Four plain-ended strings, up to 0.9 mm thick, end on the flat spruce top of a ukulele, and this piece anchors them there and passes their vibration into the top. Set the datum on the top's face, at the line where the strings leave the saddle. The saddle is a separate bar with round ends, 2.95 mm thick and just under 64 mm long; its crown stands 10 mm above the top. The strings are 14 mm apart there. Together they pull 280 N toward the neck, without a break, for years. Two stand rests lie close to the top on either side and leave 108 mm between them. The top is only 2 mm thick, so weight matters. Dry indoor air; 60 a year.

The pull acts 10 mm above the glue, so the foot must resist both shear and rolling. I make it 100 x 25 mm: shear is 280 / 2500 = 0.11 MPa, and the rolling moment adds about 0.27 MPa of peel at the tail edge. It is routed from rosewood, which is hard enough for the string holes, and oiled.

Only the middle 74 mm is 7 mm high; the wings drop to 3.5 mm to save weight. The saddle stands in a round-ended slot 4 mm deep, with 3.5 mm of wood in front, where the strings push it.

Behind a 7 mm trough, the strings pass through 1.5 mm holes in a tie block 9 mm wide and loop back over it. The holes lie 3.8 mm up, so each string rises about 30 degrees to the saddle and presses it down. They are drilled from the tail side, where nothing is in the way.

CAD program (CadQuery, mm):

```python
"""Bridge."""

import cadquery as cq

bridge_l, bridge_w, bridge_h, bridge_nose, bridge_block, wing_h, cove_r = 100, 25, 7, 5, 74, 3.5, 3
trough_y, trough_w, trough_floor, tie_hole, tie_z = -7.5, 7, 2.5, 1.5, 3.8
saddle_l = 64
saddle_t = 3
saddle_floor = 3
bridge_pitch = 14
BASE = (True, True, False)
AHEAD = (True, False, False)
string_order = (-1.5, -0.5, 0.5, 1.5)

blank = (
    cq.Workplane("XY", origin=(0, bridge_nose - bridge_w, 0))
    .box(bridge_l, bridge_w, bridge_h, centered=AHEAD)
    .edges("|Z")
    .fillet(2)
)
wings = (
    cq.Workplane("XZ")
    .pushPoints([(side * (bridge_block / 2 + 10), wing_h + 10) for side in (-1, 1)])
    .rect(20, 20)
    .extrude(bridge_w, both=True)
    .edges("|Y")
    .fillet(cove_r)
)
trough = cq.Workplane("XY", origin=(0, trough_y, trough_floor)).box(
    bridge_l, trough_w, bridge_h, centered=BASE
)
saddle = (
    cq.Workplane("XY")
    .workplane(offset=saddle_floor)
    .slot2D(saddle_l, saddle_t)
    .extrude(bridge_h)
)
tie_holes = (
    cq.Workplane("XZ")
    .workplane(offset=-trough_y)
    .pushPoints([(k * bridge_pitch, tie_z) for k in string_order])
    .circle(tie_hole / 2)
    .extrude(bridge_w)
)

result = blank.cut(wings).cut(trough).cut(saddle).cut(tie_holes)
```
